- Seat for a growth-light sensor at the very top of a greenhouse robot, with a bubble level beside it to show whether it stands true.
- Everything is measured from the axis of the wind sensor below.
- Wind sensor: flat plastic top, 62 across with a rounded edge; three M3 inserts, 7 deep, on an 18 radius, evenly spaced. Don't reach past its edge, where you would disturb the wind it measures.
- Light sensor: 18 across, on the axis, with an M8 stud 8 long.
- Bubble level: 15 mm flange, glued on.
- Load: 25 g of instruments. Sun, dew and drips.
- One a robot, 20 a year.

Everything here is round and centred on one axis, so the part is turned from aluminium 6061 bar. Turning and tapping in one chucking keeps the sensor's seat square to its thread. The three screw holes follow in a jig.

The M8 stud is 8 mm long and wants full thread, but a disc that thick would be needless weight at the highest point. So the disc is 3.5 mm and a boss 27 mm across adds 5 mm under it, which makes 8.5 mm of thread just where the stud is. A plain 3.5 mm disc would hold it by fewer than three turns. With a boss of only 4.5 mm, the stud's end would have no gap to the wind sensor's top: a stud a shade too long would press on the plastic before the light sensor is down on its seat. The 5 mm boss leaves 0.5 mm under the stud.

The disc is 62 mm across, flush with the wind sensor. That leaves room for the bubble level between the light sensor and the rim, clear of the screw heads. The 3.4 mm holes for the M3 screws lie outside the boss.

CAD program (CadQuery, mm):

```python
"""Level plate."""

import math
import cadquery as cq

CLEAR = {2.5: 2.9, 3: 3.4, 4: 4.5, 5: 5.5, 6: 6.6}


def polar(r, angle):
    return r * math.cos(math.radians(angle)), r * math.sin(math.radians(angle))


MAST_D = 62
LEVEL_T, LEVEL_BOSS_D, LEVEL_BOSS_H, LEVEL_HOLES = 3.5, 27, 5, [polar(18, a) for a in (90, 210, 330)]  # leaves 0.5 under the 8 mm stud

top = LEVEL_BOSS_H + LEVEL_T
result = (
    cq.Workplane("XY")
    .circle(LEVEL_BOSS_D / 2)
    .extrude(LEVEL_BOSS_H)
    .union(
        cq.Workplane("XY", origin=(0, 0, LEVEL_BOSS_H))
        .circle(MAST_D / 2)
        .extrude(LEVEL_T)
        .faces(">Z")
        .edges()
        .chamfer(0.5)
    )
    .cut(cq.Workplane("XY").circle(4).extrude(top))
    .cut(cq.Workplane("XY").pushPoints(LEVEL_HOLES).circle(CLEAR[3] / 2).extrude(top))
)
```
